Design the front of the detector's pull-out flow cell. It keeps daylight out and is what the user pulls, with under 10 N.

Datum: the thumb screw's axis at the chassis' flat front wall. Foam 3 mm thick on the wall reaches 19.5 mm right, 57.5 left, 53 down and 43.5 up. The thumb screw passes a 20 mm spacer that clinches into a 7.1 mm hole and stands on the wall.

The cell's carrier ends 19 mm ahead of the wall. Its left face, 55.5 left, has M3 threads 9 ahead, 11 down and 19 up. Two tubes leave through grommets for 11 mm holes in 1 mm sheet, 35 down, 15 and 35 left.

Behind a 4 × 10 mm slot, 18 right and 40 down, a safety switch must be held pressed to 2 mm behind the wall's face. Foam strips will line the inside edges. 1,000 a year, no press tools.

The cover is a shallow box of 1 mm DC01 steel, the thickness that the grommets take. It is laser cut, bent on four sides and powder coated, so it needs no press tool.

It measures 75 × 94 mm, which lands its rim on the wall's foam on all four sides. The front stands 20 mm off the wall and the sides are 18 mm deep, so the rim sinks 1 mm into the 3 mm foam and shuts out light. The corners are left open, which saves welding; the foam strips inside close them.

The front's inner face lies 19 mm from the wall, against the end of the carrier, and pushes it home. The left side lies flat on the carrier and has two 3.4 mm holes for its screws.

On the right side a tab 8 mm wide runs 4 mm past the rim, through the slot, and holds the switch pressed. It is part of the same blank, so the switch cannot stay pressed once the cell is drawn.

The part in CadQuery (millimetres):

```python
"""Cell cover, in its place in the detector.

x runs back from the detector's front, y to the left from its middle, z up from the table.
The brief's datum, the thumb screw's axis at the wall, is at (47, 10.5, 106).
"""

import cadquery as cq

CLEAR = {3: 3.4, 4: 4.5}  # clearance holes, by thread

FOOT_H = 10
FRAME_T = 1.2
COVER_T = 1
FRONT = 47  # face of the chassis' front wall
DECK = FOOT_H + FRAME_T
LEG_H = 60
BASE = DECK + LEG_H  # underside of the part that the switch is screwed to
SEAL_GAP = 2
CAP_X, CAP_Y, CAP_Z = 27, (-8, 67), (54, 148)
THUMB = (10.5, 106)
BUSHES, BUSH_HOLE = [(25.5, 71), (45.5, 71)], 11  # inlet, outlet
SPACER_D = 7.1
CELL_SWITCH, TRIP_W = (58, -1.2), 8  # a tab of the cover presses this switch of the lamp's enable loop
TONGUE_SCREWS = [(38, z) for z in (95, 125)]
SWITCH_T = 10.3
PLUNGER = (6.3, 9)
TRIP_X, TRIP_Z = CELL_SWITCH[0] - PLUNGER[1], BASE - SWITCH_T / 2


def channel(plane, origin, span, length):
    """The cover's face with a bent flange on two opposite edges; span is over the flanges' outer faces."""
    (a, b), t, lip = span, COVER_T, FRONT - SEAL_GAP
    return (
        cq.Workplane(plane, origin=origin)
        .moveTo(lip, a)
        .lineTo(CAP_X + 2 * t, a)
        .tangentArcPoint((-2 * t, 2 * t))
        .lineTo(CAP_X, b - 2 * t)
        .tangentArcPoint((2 * t, 2 * t))
        .lineTo(lip, b)
        .lineTo(lip, b - t)
        .lineTo(CAP_X + 2 * t, b - t)
        .tangentArcPoint((-t, -t))
        .lineTo(CAP_X + t, a + 2 * t)
        .tangentArcPoint((t, -t))
        .lineTo(lip, a + t)
        .close()
        .extrude(length)
    )


t = COVER_T
(y0, y1), (z0, z1) = ((a + 2 * t, b - 2 * t) for a, b in (CAP_Y, CAP_Z))

cover = channel("XY", (0, 0, z0), CAP_Y, z1 - z0).union(
    channel("XZ", (0, y1, 0), CAP_Z, y1 - y0)
)
trip = cq.Workplane("XY").box(TRIP_X - FRONT + SEAL_GAP, t, TRIP_W, centered=False).translate(
    (FRONT - SEAL_GAP, CAP_Y[0], TRIP_Z - TRIP_W / 2)
)

face = cq.Workplane("YZ", origin=(CAP_X, 0, 0))
thumb_hole = face.pushPoints([THUMB]).circle(SPACER_D / 2).extrude(t)
bush_holes = face.pushPoints(BUSHES).circle(BUSH_HOLE / 2).extrude(t)
screw_holes = (
    cq.Workplane("XZ", origin=(0, CAP_Y[1], 0))
    .pushPoints(TONGUE_SCREWS)
    .circle(CLEAR[3] / 2)
    .extrude(t)
)

result = cover.union(trip).cut(thumb_hole).cut(bush_holes).cut(screw_holes)
```
